- Keeps slag and clumps out of the flux as the operator fills a welding tractor's hopper.
- Hopper: 195 × 145 mm inside, with walls square to its mouth. On the machine it leans 17 degrees toward a long side and 6 degrees toward an end, and swivels endwise by 30 degrees either way. Datum: their top edge, from which a rim flares outward at 45 degrees, 26 mm wide and 26 mm high.
- Downstream, the flux must fall through a ring gap of 9 mm.
- Must lift out without tools, and not fall in.
- Flux is poured from a bag, up to 8 kg a filling; reused flux contains lumps.
- Three hundred a year.

Nothing thicker than a third of the 9 mm gap may pass, so the slots are 3 mm wide. There are 315 of them, each 8 mm long: 15 along the floor at 12 mm pitch by 21 across it at 6 mm, which opens a quarter of the floor. Webs of 3 to 4 mm keep it stiff. Slots of 26 mm would open as much with only 96 to cut, but slag breaks into flat pieces, and one under 3 mm thick and up to 26 mm wide could slip through on edge and block the gap. A flat piece that slips through 8 mm is narrower than the gap.

The piece is a tray of 1 mm DC01, laser cut and bent. Its floor hangs 42 mm below the hopper's edge, so lumps collect in a well instead of rolling off. The two short ends rise along the walls and turn out by 45 degrees into wings that lie on the flared rim. The operator lifts the tray by them. Wings of 16 mm would be enough to carry it, but they would lie flat on the rim and end 22 mm short of its outer edge, so no finger would get under them. So each of these two is 56 mm long and stands 18 mm past the rim, with its corners rounded to 10 mm.

The long sides have walls too. Without them, a floor 143 mm wide in the 145 mm hopper would leave a gap of up to 2 mm beside it, when the tray slides to the low side. That is narrower than a slot, but it would run the whole length of the floor, so flat slag under 2 mm thick could slip through on edge, however wide it is, and block the ring gap. So each long side has a wall and a 16 mm wing, which covers the gap. The tray is 144 mm wide over these walls, which leaves the same 0.5 mm a side as at the ends, and all four wings lie on the rim and carry it. Its corners stay open, as the hopper's walls stand close behind them: the hole left at each corner of the floor is 3 mm square, no wider than a slot. That makes eight bends instead of four, and still no welding.

The model, in CadQuery:

```python
"""Sieve. z = 0 is the underside of its floor, 42 below the hopper's top edge; x runs along the hopper."""

from math import cos, radians, sin, tan
import cadquery as cq

HOPPER_L = 195
HOPPER_W = 145
SIEVE_DROP = 42


def k_factor(t, r):
    return 0.38 if r <= t else 0.43 if r <= 3 * t else 0.5


def allowance(t, r, angle):
    return radians(abs(angle)) * (r + k_factor(t, r) * t)


def setback(r, angle):
    return r * tan(radians(abs(angle) / 2))


def strip(plane, floor, width, wing, corner, t, r):
    """A floor with a wall and a flared wing at both ends, as wide as 2 * width."""
    top = SIEVE_DROP - 0.5 - setback(r, 45)  # of the flat wall
    dx, dz = 1 - cos(radians(45)), sin(radians(45))  # of a 45 degree bend of radius 1
    side = (
        cq.Workplane(plane)
        .lineTo(floor, 0)
        .tangentArcPoint((r + t, r + t))
        .lineTo(floor + r + t, top)
        .tangentArcPoint((r * dx, r * dz))
        .polarLine(wing, 45)
        .polarLine(t, 135)
        .polarLine(wing, 225)
        .tangentArcPoint((-(r + t) * dx, -(r + t) * dz))
        .lineTo(floor + r, t + r)
        .tangentArcPoint((-r, -r))
        .lineTo(0, t)
        .close()
        .extrude(width, both=True)
    )
    # the wing's corners are the only straight edges as short as the sheet is thick
    side = side.edges("%LINE").filter(lambda e: e.Length() < 1.5 * t).fillet(corner)
    return side.union(side.rotate((0, 0, 0), (0, 0, 1), 180))


def sieve():
    """A pierced tray whose four wings lie on the hopper's flare; those at its ends stand past the rim, to lift it by.
    Its slots pass nothing thicker than a third of the 9 mm ring gap, and are shorter than the gap."""
    t = r = 1
    half, w = HOPPER_L / 2 - 0.5 - t - r, HOPPER_W / 2 - 0.5 - t - r  # of the flat floor
    a, b = half - 0.5, w - 0.5  # of the walls, which stop short of each other's bends
    bend = allowance(t, r, 45) / 2  # the wings are measured from the middle of their bends
    ends = strip("XZ", half, b, 56 - bend, 10, t, r)
    sides = strip("YZ", w, a, 16 - bend, 2, t, r)
    slots = cq.Workplane("XY").rarray(12, 6, 15, 21).slot2D(8, 3).extrude(t)
    return ends.union(sides).cut(slots)


result = sieve()
```
